Cables branch to three drive pods under a robot's round base plate, 133 mm in radius, and this cover must keep splashes off them; 300 are made a year, in a mould of two halves without slides. From the plate's centre and underside, repeated at 120°, an M4 thread lies at (72, 10), a pod's flat side stands at x 54.3 from y 32 outward, an arm's hub sweeps in to x 100, and leads of 8 and 6 mm cross into the pod at y 102, 8.5 and 20.5 down, in a soft grommet 8 thick and 27 wide. In the middle a fixed socket panel of 92 mm diameter has its lower face 37.7 down and must stay reachable from below; the seals there and at the plate are 2 mm foam, which wants about a third of squeeze.

A shallow tray with a stepped outline fits between pods and arms, and at 300 a year an ABS moulding with 3 mm walls suits it. The outline keeps at least 0.8 mm from the pods' sides and 6 from the hubs.

Every opening suits a straight pull. The cable notches, 22 wide at the foot, run out to the rim, and the 84 mm window lies in the floor.

Depth comes from the panel's seal. At 42 deep the floor's inner face is 39 down, 1.3 below the panel, which squeezes the 2 mm foam by a third over a 4 mm band. The rim stops 1.4 short of the plate for its own foam.

Three bosses bear on the plate, so the screws cannot crush the seals. Their wells end 3 mm from the plate, with 6 mm holes for metal sleeves that take the preload.

The part in FreeCAD (millimetres):

```python
"""Centre cover. z = 0 lies on the plate's underside: the bosses bear on it, the rim stops short for its gasket."""

import math
import FreeCAD as App
import Part
from FreeCAD import Vector

LIMBS = (0, 120, 240)
DRAFT = 0.5  # of the mouldings
SEAM_GAP = 1.4
WELL_D, WELL_FLOOR = 9, 3  # screw wells: diameter, and the plastic left under the screw
SLEEVE_D = 6
NOTCH_Y, NOTCH_W, NOTCH_Z = 102, 22, 46  # cable way from the centre into a pod
SEAL_W = 4
PLATE_Z = 76
COVER_CORNERS = [(94, 30), (53.5, 30), (53.5, 120)]
COVER_FLAT_Y, COVER_DEPTH, COVER_WALL, COVER_ROUND = -89, 42, 3, 5
COVER_SCREW = (72, 10)
PANEL_D = 92
WINDOW_D = PANEL_D - 2 * SEAL_W


def polar(r, angle):
    return r * math.cos(math.radians(angle)), r * math.sin(math.radians(angle))


def turn(point, angle):
    c, s = polar(1, angle)
    return point[0] * c - point[1] * s, point[0] * s + point[1] * c


def lean(height, angle=DRAFT):
    return height * math.tan(math.radians(angle))


COVER_SCREWS = [turn(COVER_SCREW, limb) for limb in LIMBS]


def cover_outline(inset=0, z=0):
    corners = [Vector(*turn(p, limb), z) for limb in LIMBS for p in ((COVER_CORNERS[0][0], COVER_FLAT_Y), *COVER_CORNERS)]
    arcs = []
    for i, corner in enumerate(corners):
        a = (corner - corners[i - 1]).normalize()
        b = (corners[(i + 1) % len(corners)] - corner).normalize()
        # outward normals of the two sides that meet here
        n1, n2 = Vector(a.y, -a.x, 0), Vector(b.y, -b.x, 0)
        side = 1 if a.cross(b).z > 0 else -1  # -1 at the inner corners
        centre = corner - (n1 + n2) * (side * COVER_ROUND / (1 + n1.dot(n2)))
        reach = side * COVER_ROUND - inset
        arcs.append([centre + n * reach for n in (n1, (n1 + n2).normalize(), n2)])
    edges = []
    for i, arc in enumerate(arcs):
        edges.append(Part.LineSegment(arcs[i - 1][2], arc[0]).toShape())
        edges.append(Part.Arc(*arc).toShape())
    return Part.Wire(edges)


def notch(high=PLATE_Z + 1):
    """The cable way through a wall at x = 0: y from the plate's centre, z up from a level PLATE_Z below the plate's underside."""
    half, reach = NOTCH_W / 2, COVER_WALL + 1
    points = [(NOTCH_Y - half, NOTCH_Z), (NOTCH_Y + half, NOTCH_Z), (NOTCH_Y + half + lean(high - NOTCH_Z, 1), high),
              (NOTCH_Y - half - lean(high - NOTCH_Z, 1), high)]
    section = Part.Face(Part.makePolygon([Vector(-reach, y, z) for y, z in points + points[:1]]))
    solid = section.extrude(Vector(2 * reach, 0, 0))
    corners = [e for e in solid.Edges
               if abs(e.CenterOfMass.z - NOTCH_Z) < 0.01 and abs(e.CenterOfMass.x) < 0.01 and abs(e.Length - 2 * reach) < 0.01]
    return solid.makeFillet(6, corners)


def cover_body(wall=0):
    """The centre cover's outside, or with wall the room in it."""
    depth = COVER_DEPTH - wall
    body = Part.makeLoft([cover_outline(wall), cover_outline(wall + lean(depth), -depth)], True, True)
    if not wall:
        body = body.makeFillet(COVER_WALL, [e for e in body.Edges if e.CenterOfMass.z < -depth + 0.01])
    return body


def screw_well(depth):
    r, floor = WELL_D / 2, depth - WELL_FLOOR
    well = Part.makeCone(r + lean(floor), r, floor)
    return well.fuse(Part.makeCylinder(SLEEVE_D / 2, depth))


r, high = WELL_D / 2 + COVER_WALL - 0.5, COVER_DEPTH - COVER_WALL
cover = cover_body().cut(cover_body(COVER_WALL))
cover = cover.cut(Part.Face(cover_outline(-1)).extrude(Vector(0, 0, -SEAM_GAP)))
cover = cover.multiFuse([Part.makeCone(r + lean(high), r, high, Vector(x, y, -high)) for x, y in COVER_SCREWS]).removeSplitter()
for x, y in COVER_SCREWS:
    cover = cover.cut(screw_well(COVER_DEPTH).translated(Vector(x, y, -COVER_DEPTH)))
for limb in LIMBS:
    cable_way = notch().translated(Vector(COVER_CORNERS[1][0], 0, -PLATE_Z))
    cover = cover.cut(cable_way.rotated(Vector(0, 0, 0), Vector(0, 0, 1), limb))
cover = cover.cut(Part.makeCylinder(WINDOW_D / 2, COVER_WALL + 1, Vector(0, 0, -COVER_DEPTH)))

result = cover.removeSplitter()
Part.show(result)
```
